- Job: carries a small robot arm's turntable and its computer above a wooden plinth.
- Datum: turntable axis; +x to the front.
- Turntable: four M4 threaded legs at 49.5 mm radius, on the x and y axes. Each has a nut above and a 12 mm washer below.
- Plinth: top face 8 mm below the plate, 304 × 239 mm, centred at (−66, −5). Four 3.5 mm countersunk wood screws enter it at (51, ±51) and (−192, ±51).
- Computer: 85 × 56 mm, M2.5 holes on 58 × 49 mm, the pattern centred at (−113.5, 0). It must be able to shift 15 mm either way along x.
- A 6 mm supply cord comes down near the axis and runs on beneath the plate.
- Load: the arm tips the turntable with up to 2.1 N m.
- Dry classroom; 1,000 a year.

The outline follows the two things that stand on it. A 160 mm disc surrounds the leg circle, and a 120 mm wide tail runs back to x = −205, which leaves 13 mm behind the rear wood screws.

The plate is 4.5 mm acrylic, cut by laser in one pass. Only the four countersunk holes are drilled afterwards. The tipping load is 2.1 / 0.099 = 21 N on a leg, which is small.

Seven 3.2 mm holes take feet: three at 72 mm radius on the axes, two at (−51, ±51) and two under the tail at (−112, ±51). They keep the plate off the plinth between the wood screws.

Two slots of 114 × 3.2 mm at y = ±24.5 hold the computer's screws and let it slide. The 40 mm eye on the axis passes the cord. Four 20 × 10 mm ovals lie between the legs.

The model, in OpenSCAD:

```openscad
// Base plate.

$fn = 96;
eps = 0.01;

M3_HOLE = 3.2;
M4_HOLE = 4.2;
PLATE_L = 285;
PLATE_D = 160;
TAIL_W = 120;
PLATE_T = 4.5;
TAIL_CORNER = 4;
TAIL_END = PLATE_D / 2 - PLATE_L;
PLATE_EYE = 40;
OVAL_R = 49;
OVAL = [10, 5];
RIM_R = 72;
RIM_XY = 51;
TAIL_FOOT_X = -112;
TAIL_SCREW_X = -192;
FEET = [
    [RIM_R, 0],
    for (p = [[0, RIM_R], [-RIM_XY, RIM_XY], [TAIL_FOOT_X, RIM_XY]], s = [-1, 1])
        [p[0], s * p[1]]
];
ANCHORS = [for (x = [RIM_XY, TAIL_SCREW_X], s = [-1, 1]) [x, s * RIM_XY]];
ANCHOR_HOLE = 4;  // for 3.5 mm wood screws
ANCHOR_HEAD = 7;
SLOT_FROM = -180;
SLOT_TO = -66;
SLOT_W = 3.2;
SLOT_Y = 24.5;
BEARING_D = 95;
LEG_R = (BEARING_D + 4) / 2;

module eyes(spots, d) {
    for (p = spots)
        translate(p) circle(d = d);
}

function square_on(r) = [[r, 0], [0, r], [-r, 0], [0, -r]];

module slot(from, to, w) {
    hull()
        for (x = [from + w / 2, to - w / 2])
            translate([x, 0]) circle(d = w);
}

module keyhole() {
    difference() {
        union() {
            circle(d = PLATE_D, $fn = 360);
            offset(r = TAIL_CORNER) offset(delta = -TAIL_CORNER)
                translate([TAIL_END, -TAIL_W / 2]) square([-TAIL_END, TAIL_W]);
        }
        circle(d = PLATE_EYE, $fn = 180);
        for (a = [45 : 90 : 315])
            rotate(a) translate([OVAL_R, 0]) scale(OVAL) circle(r = 1);
        for (s = [-1, 1])
            translate([0, s * SLOT_Y]) slot(SLOT_FROM, SLOT_TO, SLOT_W);
        eyes(square_on(LEG_R), M4_HOLE);
        eyes(FEET, M3_HOLE);
    }
}

// Through hole with a 90 degree countersink at the top face
module anchor_hole() {
    translate([0, 0, -eps])
        cylinder(h = PLATE_T + 2 * eps, d = ANCHOR_HOLE);
    translate([0, 0, PLATE_T - ANCHOR_HEAD / 2])
        cylinder(h = ANCHOR_HEAD / 2 + eps, r1 = 0, r2 = ANCHOR_HEAD / 2 + eps);
}

difference() {
    linear_extrude(height = PLATE_T) keyhole();
    for (p = ANCHORS)
        translate(p) anchor_hole();
}
```
